Two links hang from the head frame of a folding mop, and each swings 63 degrees on one of these pivots. The frame is ABS. Its outer faces are 48 mm apart at the pivot and its inner faces 40 mm, with 4.1 mm holes through both. Between them lies the link, 39 mm long along the axis, with a 4.3 mm bore. When the sponge is wrung, the link pushes on the pivot with up to 270 N, so far off centre that one face may take nearly all of it. The part must stay in place for 10,000 strokes in water without squeezing the frame on to the link. The yearly need is 400,000.

I choose a semi-tubular rivet, cold headed in 304 stainless steel: it needs no thread or clip and sets in one stroke. The shank is 4 mm. With all 270 N at one face it shears at 270 / 12.6 = 21 N/mm² and bears on the 4 mm of ABS with 17 N/mm². The plastic sets the diameter, not the steel.

One end has a round head 7 mm across. The other has a 3 mm bore and is rolled over to a 6.4 mm rim. The bore ends 2.8 mm inside the outer face, so the shank is solid where it is sheared, at the inner face.

Head and rim stand 48.06 mm apart over a frame of 48 mm. The rolled end therefore keeps the pin in without pulling the two faces together, and the link stays free.

The part in OpenSCAD (millimetres):

```openscad
// Yoke pin.

$fn = 96;

PIN_D = 4;
// the pins are semi-tubular rivets
PIN_BORE = 3;
PIN_BORE_L = 2;
ROLL_D = 6.4;
ROLL_T = 0.6;
YOKE_D = 48;
YOKE_GRIP = YOKE_D + 0.06;

// A round head on z = 0, over a shank that runs through [radius, z] from the axis up to the head.
module domed(profile, head = 7, dome = 2) {
    rise = dome - 0.6;
    radius = (pow(head / 2, 2) + pow(rise, 2)) / (2 * rise);
    angle = asin(head / 2 / radius);
    steps = 24;
    arc = [
        for (i = [0 : steps])
            let (a = angle * (1 - i / steps))
            [radius * sin(a), dome - radius + radius * cos(a)]
    ];

    rotate_extrude()
        polygon(concat(profile, [[head / 2, 0]], arc));
}

grip = YOKE_GRIP;

r = PIN_D / 2;
bore = PIN_BORE / 2;
end = -grip - ROLL_T;
roll = [
    [bore, end + 0.4],
    [bore + 0.5, end],
    [ROLL_D / 2 - 0.3, end],
    [ROLL_D / 2, end + 0.3],
    [ROLL_D / 2, -grip]
];

domed(concat(
    [[0, PIN_BORE_L + 0.8 - grip], [bore, PIN_BORE_L - grip]],
    roll,
    [[r, -grip], [r, 0]]
));
```
